Inside a hand-turned sleeve, three of these together form the thread that raises a mower's cutter by 40 mm in 315°, left-handed. Measure z from the ledge on which they stand in the sleeve. The sleeve's bore has a radius of 50.4 mm there and widens upward by 0.55° a side; a cap closes it at z = 55.5. A tooth on the ledge, 2.5 mm high and 3 mm wide at its top, drives each one at its middle. The cutter's cup, 44 mm in radius, has three lugs of glass-filled PBT, 120° apart, 16° wide, about 4 mm high and reaching to a radius of 48 mm. At the lowest cut each lug is carried 37.5° anticlockwise of a tooth, on an underside that rises outward at 20° from z = 6.7 at a radius of 44.8 mm. Together they bring 14 N down, and knocks from below push up. Some grass dust and damp get in; 60,000 a year.

40 mm in 315° means a lead of 45.7 mm. A whole internal thread like that needs an unscrewing core, but a third of it, 119.5° wide, can leave a mould sideways. The flanks decide whether it does. At the edge, 60° from the line of draw, a 20° flank falls away by 0.5 × tan 20° = 0.18 mm per mm, while the thread rises by only 0.87 × 0.156 = 0.14. It clears.

I mould the part in acetal, which slides well on the PBT lugs. The ribs run from 48.4 mm to 44.8 mm in radius with a 1.2 mm crest, and they follow each other every 7.6 mm, so a lug is held from above and below. Small dams block the idle grooves at the middle of each segment. A lug can still be started there by mistake, 7.6 mm too high, but it stops about 28° past the lowest cut, so the sleeve must be turned further than that once to prove the start. A notch at the foot fits the ledge's tooth. The topmost rib ends blunt before it would thin out under the cap.

The model, in CadQuery:

```python
"""Thread segment. A third of the sleeve's thread, which so leaves its mould sideways. The three lie side by side between the ledge and the cap, each on its tooth. Here z counts from the lawn, so the ledge lies at 152.5."""

import math
import cadquery as cq

CUT_LOW, CUT_HIGH, NOTCHES, NOTCH_ANGLE = 20, 60, 8, 45
LIFT_STEP = (CUT_HIGH - CUT_LOW) / (NOTCHES - 1)
LEAD = LIFT_STEP * 360 / NOTCH_ANGLE
STARTS, THREAD_R, THREAD_CREST, THREAD_FLANK = 3, (44.8, 48.4), 1.2, 20  # left-hand thread in the sleeve: crest and root, width of the crest, degrees
THREAD_Z = 163.3
LEDGE_Z = 152.5
SLEEVE_BORE = 50.4
RIB_END = 28  # of the topmost rib, past the middle of a segment
SLEEVE_TOP = 208


def tan(degrees):
    return math.tan(math.radians(degrees))


def polar(r, degrees):
    return r * math.cos(math.radians(degrees)), r * math.sin(math.radians(degrees))


def flank(r):
    """Half the height of the thread's rib at that radius."""
    return THREAD_CREST / 2 + (r - THREAD_R[0]) * tan(THREAD_FLANK)


def sector(section, arc):
    """A part of a ring round the z axis, centred on the x axis, from its section (r, z)."""
    ring = cq.Workplane("XZ").polyline(section).close().revolve(arc, (0, 0, 0), (0, 1, 0))
    return ring.rotate((0, 0, 0), (0, 0, 1), -arc / 2)


def spiral(section, arc, steps):
    """A solid that follows the thread over an arc centred on the x axis, through section(angle) as points (r, z)."""
    angles = [arc * (k / steps - 0.5) for k in range(steps + 1)]
    wires = [
        cq.Wire.makePolygon([cq.Vector(*polar(r, a), z - a * LEAD / 360) for r, z in section(a)], close=True)
        for a in angles
    ]
    return cq.Workplane(obj=cq.Solid.makeLoft(wires))


def sleeve_bore(z):
    return SLEEVE_BORE + (z - LEDGE_Z) * tan(0.55)


def segment_key(grow=0, draft=0.6):
    """A tooth on the sleeve's ledge, which drives a segment of the thread."""
    inner, outer = THREAD_R[1] + 0.15 - 10 * grow, SLEEVE_BORE + 1.5
    height = 3.5 + 3 * grow
    spread = 2 * height * tan(draft)
    return (
        cq.Workplane("XY", origin=((inner + outer) / 2, 0, LEDGE_Z - 1))
        .rect(outer - inner + spread, 3 + 2 * grow + spread)
        .extrude(height, taper=draft)
    )


SEGMENT_ARC, SEGMENT_TOP = 360 / STARTS - 0.5, SLEEVE_TOP - 0.6  # the scar of its gate has room under the cap

(crest, root), pitch = THREAD_R, LEAD / STARTS


def shell(inner):
    return sector(
        [
            (inner, LEDGE_Z),
            (SLEEVE_BORE - 0.15, LEDGE_Z),
            (sleeve_bore(SEGMENT_TOP) - 0.15, SEGMENT_TOP),
            (inner, SEGMENT_TOP),
        ],
        SEGMENT_ARC,
    )


thread = spiral(
    lambda a: [(r, THREAD_Z + s * flank(r)) for r, s in ((crest, -1), (root + 0.5, -1), (root + 0.5, 1), (crest, 1))],
    SEGMENT_ARC + 4,
    16,
)
*ribs, last = [
    thread.translate((0, 0, k * pitch / 2)).intersect(shell(crest - 1)) for k in range(2 * STARTS)
]  # each lug runs between two ribs
blunt = (
    cq.Workplane("XY")
    .box(60, RIB_END + 60, SLEEVE_TOP - LEDGE_Z, centered=False)
    .translate((0, -RIB_END, LEDGE_Z))
    .rotate((0, 0, 0), (0, 0, 1), -3)
)

segment = shell(root)
for rib in ribs:
    segment = segment.union(rib)
segment = segment.union(last.intersect(blunt))  # the last ends blunt, before it thins out under the cap

dam = (
    cq.Workplane("XY")
    .box(root - crest, 2, pitch / 2, centered=(False, True, False))
    .translate((crest + 0.5, 0, THREAD_Z + pitch / 2))
)  # stops a lug that was started in the idle groove
for k in range(STARTS - 1):
    segment = segment.union(dam.translate((0, 0, k * pitch)))

result = segment.cut(segment_key(0.1))
```
